To open a robot's battery door, a person reaches into an opening 66 mm wide and 68 mm high in its 2 mm steel skin and pushes a latch down. This part closes the opening from behind and carries the latch. The latch is 60 mm wide, 22 mm high and 14 mm deep. It takes two M3 screws from behind, 22 mm to each side and 24 mm above the opening's centre, and its tongue slides out past the opening's upper edge. It must not stand proud of the door. A battery bar lies 23 mm behind the skin's inner face. Pulls reach about 100 N. The door is welded and painted; 200 are needed a year.

With no drawn part needed, one blank of 2 mm DC01, laser cut and folded, makes the pocket. It has a back, two sides and a floor. The top stays open, because the latch's tongue has to slide out there.

The inside is 66 mm wide, so its walls run flush with the opening's edges and fingers meet no step. It is 18 mm deep from the door's face. The 14 mm latch then lies 4 mm below the surface, and the back still clears the battery bar by 5 mm.

Small reliefs at the two lower back corners let the three flanges fold without tearing. In front of them the flanges meet and close the corners. The free edges butt against the skin's inner face and are welded there, so no seam shows on the front. Two 3.4 mm holes in the back take the latch screws. The pocket is powder coated together with the door.

The part in build123d (millimetres):

```python
"""Finger pocket, lying on its back: y points up the door, and z = 0 is the skin's inner face."""

from functools import cache
from build123d import *

CLEARANCE = {3: 3.4, 4: 4.5, 5: 5.5, 6: 6.6, 8: 9, 10: 11}  # ISO 273, medium
SKIN = 2
POCKET_W = 66
POCKET_H = 68
POCKET_DEPTH = 18
LATCH_SCREWS = [(-22, 24), (22, 24)]
LOW = (Align.CENTER, Align.CENTER, Align.MIN)


def outline(*corners, plane=Plane.XY):
    """A polygon; a third number rounds that corner."""
    if sum(a[0] * b[1] - a[1] * b[0] for a, b in zip(corners, corners[1:] + corners[:1])) < 0:
        corners = corners[::-1]
    with BuildSketch(plane) as sketch:
        Polygon(*[c[:2] for c in corners], align=None)
        for x, y, *radius in corners:
            if radius:
                fillet(sketch.vertices().sort_by_distance((x, y, 0))[0], radius[0])
    return sketch.sketch


def folded(points, t, plane):
    """The section of a folded sheet that lies to the left of the points; the inside radius is its thickness."""
    path = [Vector(p) for p in points]
    ways = [(b - a).normalized() for a, b in zip(path, path[1:])]
    near, far = [], []
    for p, a, b in zip(path, ways[:1] + ways, ways + ways[-1:]):
        q = p + Vector(-a.Y - b.Y, a.X + b.X) * (t / (1 + a.dot(b)))
        turn = a.cross(b).Z
        near.append((p.X, p.Y, 2 * t if turn > 0 else t) if turn else (p.X, p.Y))
        far.append((q.X, q.Y, t if turn > 0 else 2 * t) if turn else (q.X, q.Y))
    return outline(*near, *far[::-1], plane=plane)


def block(x0, x1, y0, y1, z0, z1, mode=Mode.ADD):
    with Locations(((x0 + x1) / 2, (y0 + y1) / 2, (z0 + z1) / 2)):
        Box(abs(x1 - x0), abs(y1 - y0), abs(z1 - z0), mode=mode)


def bosses(points, d, z0, z1, plane=Plane.XY, mode=Mode.ADD):
    with Locations(*[plane.location * Pos(x, y, min(z0, z1)) for x, y in points]):
        Cylinder(d / 2, abs(z1 - z0), align=LOW, mode=mode)


def holes(points, d, z0, z1, plane=Plane.XY):
    bosses(points, d, z0, z1, plane, Mode.SUBTRACT)


@cache
def make_finger_pocket():
    x, y, back = POCKET_W / 2, POCKET_H / 2, SKIN - POCKET_DEPTH
    with BuildPart() as pocket:
        extrude(folded([(x, 0), (x, back), (-x, back), (-x, 0)], SKIN, Plane.XZ.offset(-y)), POCKET_H - SKIN - 1)
        extrude(folded([(0, back), (-y, back), (-y, 0)], SKIN, Plane.YZ), x - SKIN - 1, both=True)
        for hand in (-1, 1):  # the flanges close the corners above the reliefs
            block(hand * x, hand * (x + SKIN), -y - SKIN, 0, back + SKIN + 1, 0)
        block(0.3 - x, x - 0.3, -y - SKIN, -y, back + SKIN + 1, 0)
        holes(LATCH_SCREWS, CLEARANCE[3], back - SKIN, back)
    return pocket.part


result = make_finger_pocket()
```
